Design the piston for a double-acting gripper cylinder with a 25 mm bore, at up to 7 bar and 3 cycles a second. Heights start at its underside, which lands on a rim between 18 and 21.4 mm in diameter. The bought seal has a free section of 3.45 mm radially by 2.25 mm. Above the piston head come a rubber washer 1.5 mm thick, a brittle ring magnet of 21 x 14 x 4 mm, and a retainer 3.5 mm thick with a 10 mm bore. The rod's end face is at 14.7 mm, with a socket 10 mm in diameter and 4.3 mm deep, then an M5 thread. One M5 x 20 socket screw from below holds the stack, and its head must stay clear of the landing face. No air may leak along the screw. We build 10,000 a year.

Every feature is round about one axis, so the piston is turned from aluminium 6061-T6 with both seal grooves in one chucking, then anodised.

The head is 24.8 mm in diameter and 6 mm thick. Its groove is 2.6 mm wide and reaches 3.1 mm in from the bore wall, which squeezes the seal by 10%.

A 13.8 mm hub carries the magnet. It ends at 11.2 mm, leaving 5.2 mm for a magnet and washer that measure 5.5 mm free. The retainer therefore clamps on the hub, and the magnet feels only the rubber, squeezed by 0.3 mm.

A spigot of 9.94 mm goes through the retainer into the rod's socket and centres both. An O-ring of 8 x 1 mm in its groove blocks the leak along the screw. The counterbore is 7.5 mm deep, so the 5 mm head sits 2.5 mm below the landing face.

The model, in build123d:

```python
"""Piston."""

from math import radians, tan
from build123d import *

LEAD_IN = 0.3
DRILL_POINT = 140
SEAL_RAMP, SEAL_RAMP_L = 0.25, 0.7  # lead-in that a seal passes
BORE = 25
SEAL_DEPTH, SEAL_GROOVE_W = 3.1, 2.6  # groove of the piston seal, its depth from the bore wall: 10% squeeze
SLIP = 0.06  # taken off a spigot
PISTON_D, PISTON_H = 24.8, 6
MAGNET_H = 4
WASHER_T, WASHER_SQUEEZE = 1.5, 0.3
HUB_D = 13.8
HUB_H = MAGNET_H + WASHER_T - WASHER_SQUEEZE
RETAINER_H = 3.5
SPIGOT_BORE = 10
SPIGOT_IN = 4
SPIGOT_GROOVE_D, SPIGOT_GROOVE_W, SPIGOT_LAND = 8.4, 1.4, 1.3
PISTON_L = PISTON_H + HUB_H + RETAINER_H + SPIGOT_IN
SPIGOT_GROOVE_AT = PISTON_L - SPIGOT_LAND - SPIGOT_GROOVE_W
PISTON_HOLE = 5.5
PISTON_CBORE_D = 9
PISTON_CBORE_H = 7.5
UNDER = (Align.CENTER, Align.CENTER, Align.MAX)


def point_length(d):
    return d / 2 / tan(radians(DRILL_POINT / 2))


def drilled_holes(points, outward, d, depth, mouth=0, point=True):
    """Holes in the part being built, with a chamfered mouth and the drill's point."""
    with Locations(*[Plane(p, z_dir=outward).location for p in points]):
        Cylinder(d / 2, depth, align=UNDER, mode=Mode.SUBTRACT)
        if mouth:
            Cone(d / 2, d / 2 + mouth, mouth, align=UNDER, mode=Mode.SUBTRACT)
        if point:
            with Locations((0, 0, -depth)):
                Cone(0, d / 2, point_length(d), align=UNDER, mode=Mode.SUBTRACT)


def ring_section(inner_d, outer_d, z, height):
    """Half section of a ring or a ring groove about Z."""
    with BuildSketch(Plane.XZ) as section:
        with Locations((inner_d / 2, z)):
            Rectangle((outer_d - inner_d) / 2, height, align=Align.MIN)
    return section.sketch


def turned_section(profile):
    """Half section of a turned shape from its (diameter, height) corners."""
    with BuildSketch(Plane.XZ) as section:
        Polygon((0, profile[0][1]), *[(d / 2, z) for d, z in profile], (0, profile[-1][1]), align=None)
    return section.sketch


PISTON_PROFILE = [
    (PISTON_D - 2 * LEAD_IN, 0), (PISTON_D, LEAD_IN), (PISTON_D, PISTON_H - SEAL_RAMP_L), (PISTON_D - 2 * SEAL_RAMP, PISTON_H),
    (HUB_D, PISTON_H), (HUB_D, PISTON_H + HUB_H - LEAD_IN), (HUB_D - 2 * LEAD_IN, PISTON_H + HUB_H),
    (SPIGOT_BORE - SLIP, PISTON_H + HUB_H), (SPIGOT_BORE - SLIP, PISTON_L - SEAL_RAMP_L), (SPIGOT_BORE - SLIP - 2 * SEAL_RAMP, PISTON_L),
]
PISTON_GROOVE_AT = (PISTON_H - SEAL_GROOVE_W) / 2

with BuildPart() as piston:
    revolve(turned_section(PISTON_PROFILE), Axis.Z)
    revolve(ring_section(BORE - 2 * SEAL_DEPTH, BORE, PISTON_GROOVE_AT, SEAL_GROOVE_W), Axis.Z, mode=Mode.SUBTRACT)
    revolve(ring_section(SPIGOT_GROOVE_D, SPIGOT_BORE, SPIGOT_GROOVE_AT, SPIGOT_GROOVE_W), Axis.Z, mode=Mode.SUBTRACT)
    Hole(PISTON_HOLE / 2)
    drilled_holes([(0, 0, 0)], (0, 0, -1), PISTON_CBORE_D, PISTON_CBORE_H, LEAD_IN, point=False)

result = piston.part
```
